The guide tube of a robot's screw actuator holds the rod's bush and wiper, clamps the thrust bearings and ends the stroke. Distances are from the bearings' front face, in mm.

- Bearings: outer rings 30 across, to be clamped with 5.5 kN.
- Housing: 30 bore up to 22, then an M32 x 1.5 thread up to its front face at 45.
- Ball nut: 24.9 across. Its front face runs from 39 to 227, followed by a 4 mm buffer ring, 24.2 across, which must be stopped with up to 3.5 kN.
- Rod: 22 across, in a bush 22 x 25 x 12 and a wiper 22 x 27 x 4 ahead of it.
- When closed, the rod's end fitting passes over the nose from 232 on, with a 33 bore, 20 deep.
- A clamp, 40 bore, grips the tube from 46 to 59.
- Sixteen a year.

The lengths follow from the stroke. The nut's face ends at 227 mm and the buffer adds 4, so an inner wall begins at 231 mm. It is 3 mm thick; 3500 N over π x 25 x 3 mm² shears it at 15 MPa. Bush and wiper seats follow, and the nose ends at 250 mm, 2 mm short of the fitting's floor.

A 25 mm bore passes the nut, and 30 mm outside leaves 1.5 mm all round inside the fitting. The rear spigot presses on the bearings; 5.5 kN on its section is about 26 MPa, so 6061-T6 will do.

A 40 mm hub fills the clamp and has two holes for a pin spanner. It must stop short of the housing, so that tightening loads the bearings and not the hub. Bearings made for pairing may each be 0.25 mm under their nominal width, so the two can let the tube 0.5 mm further in. With a gap of only 0.1 mm, the hub would meet the housing 0.4 mm too soon, with the bearings loose. The hub's rear face is therefore at 46 mm; that leaves a gap of 1 mm, or 0.5 mm with the narrowest bearings, and the hub still fills the clamp.

The tube is turned with its nose bored first. The long bore is then drilled and reamed from the rear, as the wall blocks the way from the front.

CAD program (build123d, mm):

```python
"""Actuator tube."""

import math
from functools import cache
from build123d import *

LEAD_IN = 0.5
SEAT = 0.02
HOUSING_Z = (-48, 45)
THRUST_BEARING = (10, 30, 18)
TUBE_THREAD = (32, 1.5, 26)  # across, pitch, from
TUBE_D, TUBE_BORE, TUBE_END, TUBE_HUB, NOSE_SEAM = 30, 25, 250, (40, 66), (29.4, 243.5, 244.3)  # the seam: across, from, to
SPANNER_HOLE = (4.2, 4)
STOP_WALL, STOP_BORE, GUIDE_Z, WIPER_D = (231, 234), 22.5, (234, 246), 27  # in the tube's nose
CLAMP_Z = (46, 59)  # the hub starts with the clamp, clear of the housing even when the bearings are narrow


def tangents(belt, grow=0):
    """The straight runs of a belt: start, end, heading, and the radius of the circle that follows."""
    circles = [(c[0], c[1], (c[2] if len(c) > 2 else 0) + grow) for c in belt]
    runs = []
    for (x0, y0, r0), (x1, y1, r1) in zip(circles, circles[1:] + circles[:1]):
        heading = math.atan2(y1 - y0, x1 - x0) + math.asin((r0 - r1) / math.hypot(x1 - x0, y1 - y0))
        nx, ny = math.sin(heading), -math.cos(heading)
        runs.append(((x0 + r0 * nx, y0 + r0 * ny), (x1 + r1 * nx, y1 + r1 * ny), (-ny, nx), r1))
    return runs


def outline(belt, grow=0):
    runs = tangents(belt, grow)
    with BuildSketch() as sketch:
        with BuildLine():
            for (start, end, heading, radius), after in zip(runs, runs[1:] + runs[:1]):
                Line(start, end)
                if radius:
                    TangentArc(end, after[0], tangent=heading)
        make_face()
    return sketch.sketch


def turned(profile):
    """A belt of (radius, z), revolved about Z."""
    with BuildPart() as part:
        revolve(Plane.XZ * outline(profile), Axis.Z)
    return part.part


def stepped(*rows, bore=0):
    """A shaft or ring from rows of (diameter, from, to)."""
    return turned([(bore / 2, rows[0][1]), *[(d / 2, z) for d, *ends in rows for z in ends], (bore / 2, rows[-1][2])])


def holes(plane, points, d, depth, sink=None):
    """Holes into the face that the plane lies on. sink: a counterbore's (diameter, depth), or a countersink's diameter."""
    mouth = [(d / 2, 0)]
    if isinstance(sink, tuple):
        mouth = [(d / 2, -sink[1]), (sink[0] / 2, -sink[1]), (sink[0] / 2, 0)]
    elif sink:
        mouth = [(d / 2, (d - sink) / 2), (sink / 2, 0)]
    hole = turned([(0, -depth), (d / 2, -depth), *mouth, (0, 0)])
    return [plane.location * Pos(*point) * hole for point in points]


def facing(way, at):
    """The plane of the face that looks that way; its points are the other two coordinates, in the order x, y, z."""
    axis, sign = "XYZ".index(way[1]), 1 if way[0] == "+" else -1
    first, second = (k for k in range(3) if k != axis)
    unit = [Vector(1, 0, 0), Vector(0, 1, 0), Vector(0, 0, 1)]
    return lambda point: Plane(unit[axis] * at + unit[first] * point[0] + unit[second] * point[1], unit[first], unit[axis] * sign)


def drilled(way, at, points, d, depth, sink=None):
    return [hole for point in points for hole in holes(facing(way, at)(point), [(0, 0)], d, depth, sink)]


def shaft_end(d, z, way):
    """The chamfered end of a round, for a profile that runs toward +z: way is -1 at its start and 1 at its end."""
    return [(d / 2 - LEAD_IN, z), (d / 2, z - way * LEAD_IN)][::-way]


TUBE_SPIGOT, TUBE_RELIEF = THRUST_BEARING[1] - 0.05, (29.6, HOUSING_Z[1] - 3)
TUBE_OUTSIDE = [*shaft_end(TUBE_SPIGOT, 0, -1), (TUBE_SPIGOT / 2, TUBE_THREAD[2]), (TUBE_THREAD[0] / 2, TUBE_THREAD[2] + 1), (TUBE_THREAD[0] / 2, TUBE_RELIEF[1]), (TUBE_RELIEF[0] / 2, TUBE_RELIEF[1]),
                (TUBE_RELIEF[0] / 2, CLAMP_Z[0]), (TUBE_HUB[0] / 2 - 0.02, CLAMP_Z[0]), *shaft_end(TUBE_HUB[0] - 0.04, TUBE_HUB[1], 1), (TUBE_D / 2, TUBE_HUB[1]), *shaft_end(TUBE_D, TUBE_END, 1)]
TUBE_INSIDE = [((WIPER_D - SEAT) / 2, TUBE_END), ((WIPER_D - SEAT) / 2, GUIDE_Z[1]), *[((TUBE_BORE - SEAT) / 2, z) for z in GUIDE_Z[::-1]], *[(STOP_BORE / 2, z) for z in STOP_WALL[::-1]],
               (TUBE_BORE / 2, STOP_WALL[0]), (TUBE_BORE / 2, 0)]
CLAMP_MIDDLE = sum(CLAMP_Z) / 2


@cache
def make_actuator_tube():
    """A pin spanner tightens it to 35 N m, with thread lock: its spigot then clamps the thrust bearings' outer rings with 5.5 kN. The wall in its nose stops the nut."""
    with BuildPart() as tube:
        add(turned(TUBE_OUTSIDE + TUBE_INSIDE))
        add(stepped((2 * TUBE_D, *NOSE_SEAM[1:]), bore=NOSE_SEAM[0]), mode=Mode.SUBTRACT)
        for s, way in ((-1, "-Y"), (1, "+Y")):
            add(drilled(way, s * TUBE_HUB[0] / 2, [(0, CLAMP_MIDDLE)], *SPANNER_HOLE), mode=Mode.SUBTRACT)
    return tube.part


result = make_actuator_tube()
```
